A 9.2 kg robotic mower is carried in one hand by its tail, nose down, and needs a handle there. Measure x aft from the rear axle, y from the middle and z up from the underside of the chassis floor. The floor offers four bosses cored for 3.9 mm thread-forming screws, at x 72 and 94, y ±58. A finger recess in the chassis starts at x 87, is 94 mm wide and has its roof at z 24; a gloved hand wants at least 30 mm between its front and the grip. Screw ears hang down to z 22 beyond the recess, the floating shell leaves a gap 164 mm wide, and nothing should reach past x 160. The pull is 180 N aft, twice the mower's weight. It lives outdoors in sun and rain; 40,000 are needed a year.

The pull runs along x, so I put the grip nearly level with the screwed joint and let two arms carry the load forward to the four bosses. The bar starts at x 122, which leaves 35 mm for the fingers, and the arms stand 94 mm apart, as wide as the recess.

ASA stands the sun without paint, and at this volume it is injection moulded. A solid bar of 24 x 30 mm would sink and cool slowly, so the piece is a shell with 3 mm walls, open below. That also lets it leave the mould without slides. Five ribs of 1.6 mm tie the bar's front and rear walls.

With 180 N in the middle of 116 mm between the arms' centres, the moment is 180 x 116 / 4 = 5.2 N m. The channel's section modulus is about 1,300 mm³, so the stress is 4 MPa, far below what ASA bears. The upper rear edge is bevelled for the palm. The fingers come from below and bend round the bar's open side, where square edges, and ribs flush with them, would dig in. So the outer lower edges of the front and rear walls have a radius of 1.5 mm, half the wall, and the five ribs stop 3 mm inside the opening. The mould's lower half forms the radii, so it still needs no slides.

CAD program (build123d, mm):

```python
"""Carrying handle. Here z counts from the ground, so the underside of the chassis floor lies at z 98."""

import math
from build123d import *

WALL = 3
DRAFT = 1.5
CLEAR_D = 4.4
SIDES = (-1, 1)
UP = (0, 0, 1)
DOWN = (0, 0, -1)
FLOOR_Z = 98
HANDLE_X, HANDLE_Y, HANDLE_Z, HANDLE_ARM_Y, HANDLE_SCREW_X = (122, 146), 77, (86, 116), 58, (72, 94)
HANDLE_EDGE_R, HANDLE_RIB_SETBACK = 1.5, 3  # spare the fingers that bend round the open side


def join(*solids):
    add(list(solids))


def cut(*solids):
    add(list(solids), mode=Mode.SUBTRACT)


def slope(degrees):
    return math.tan(math.radians(degrees))


def rect(x0, x1, y0, y1):
    (x0, x1), (y0, y1) = sorted((x0, x1)), sorted((y0, y1))
    return [(x0, y0), (x1, y0), (x1, y1), (x0, y1)]


def strip(a, b, width):
    """The outline of a rib from a to b."""
    a, b = Vector(a), Vector(b)
    side = Vector(0, 0, 1).cross(b - a).normalized() * (width / 2)
    return [tuple(p)[:2] for p in (a - side, b - side, b + side, a + side)]


def inset(points, by):
    """An open polygon moved to its right-hand side."""
    normals = [Vector(b[1] - a[1], a[0] - b[0]).normalized() for a, b in zip(points, points[1:])]
    pairs = zip([normals[0], *normals], [*normals, normals[-1]])
    return [tuple(Vector(p) + (m + n) * (by / (1 + m.dot(n))))[:2] for p, (m, n) in zip(points, pairs)]


def outline(points, r, by=0.0, least=0.3):
    """An anticlockwise polygon with corners of radius r, drawn in by so much."""
    ring = [Vector(p) for p in inset([points[-1], *points, points[0]], -by)[1:-1]]
    if not r:
        return Wire.make_polygon(ring)
    arcs = []
    for a, b, c in zip([ring[-1], *ring], ring, [*ring[1:], ring[0]]):
        u, v = (a - b).normalized(), (c - b).normalized()
        half, radius = math.radians(u.get_angle(v)) / 2, max(r - by if v.cross(u).Z > 0 else r + by, least)
        arcs.append((b + u * (radius / math.tan(half)), b + (u + v).normalized() * (radius / math.sin(half) - radius), b + v * (radius / math.tan(half))))
    return Wire([e for arc, after in zip(arcs, [*arcs[1:], arcs[0]]) for e in (Edge.make_three_point_arc(*arc), Edge.make_line(arc[2], after[0]))])


def pad(points, r, z0, z1, by=0.0, draft=DRAFT, on=Plane.XY):
    """An outline extruded from z0 to z1 on a plane; it narrows on the way by the draft, or widens if that is negative."""
    high = abs(z1 - z0)
    if draft < 0:
        return pad(points, r, z1, z0, by + high * slope(draft), -draft, on)
    face = Face(outline(points, r, by, 0.3 + high * slope(draft)))
    solid = Solid.extrude_taper(face, (0, 0, high), draft) if draft else Solid.extrude(face, (0, 0, high))
    return (solid if z1 > z0 else solid.mirror(Plane.XY)).moved(on.location * Pos(0, 0, z0))


def peg(at, d, length, way=UP, draft=1.0):
    """A round boss that narrows from its start by the draft, or widens if that is negative."""
    plane = Plane(at, z_dir=way)
    return Solid.make_cone(d / 2, d / 2 - length * slope(draft), length, plane) if draft else Solid.make_cylinder(d / 2, length, plane)


def rod(at, d, length, way=UP):
    return peg(at, d, length, way, 0)


HANDLE_SCREWS = [(x, s * HANDLE_ARM_Y) for x in HANDLE_SCREW_X for s in SIDES]


def handle_form(by=0.0, past=0.0):
    low, top = HANDLE_Z
    side = [(HANDLE_X[0], low - 10), (HANDLE_X[1] + 1, low - 10), (HANDLE_X[1], top - 12), (HANDLE_X[1] - 12, top), (HANDLE_X[0] + 1.5, top)]
    bar = (pad(side, 4, -100, 100, by, 0, Plane.XZ) & pad(rect(100, 170, -HANDLE_Y, HANDLE_Y), 0, low - past, top + 5, by, 2)).solid()
    if not by:
        # Outside only: the lower edges of the front and rear walls
        bar = bar.fillet(HANDLE_EDGE_R, bar.edges().filter_by(Axis.Y).group_by(Axis.Z)[0])
    arms = [pad(rect(HANDLE_SCREW_X[0] - 11, HANDLE_X[0] + 12, s * HANDLE_ARM_Y - 11, s * HANDLE_ARM_Y + 11), 6, low - past, FLOOR_Z - by, by) for s in SIDES]
    return bar.fuse(*arms).solid()


with BuildPart() as handle:
    join(handle_form())
    cut(handle_form(WALL, 1))
    join(*((pad(strip((HANDLE_X[0] - 5, y), (HANDLE_X[1] + 5, y), 1.6), 0, HANDLE_Z[0] + HANDLE_RIB_SETBACK, HANDLE_Z[1], draft=-0.5) & handle_form(WALL / 2)).solid() for y in range(-36, 37, 18)))
    cut(*(rod((x, y, FLOOR_Z), CLEAR_D, 4, DOWN) for x, y in HANDLE_SCREWS))

result = handle.part
```
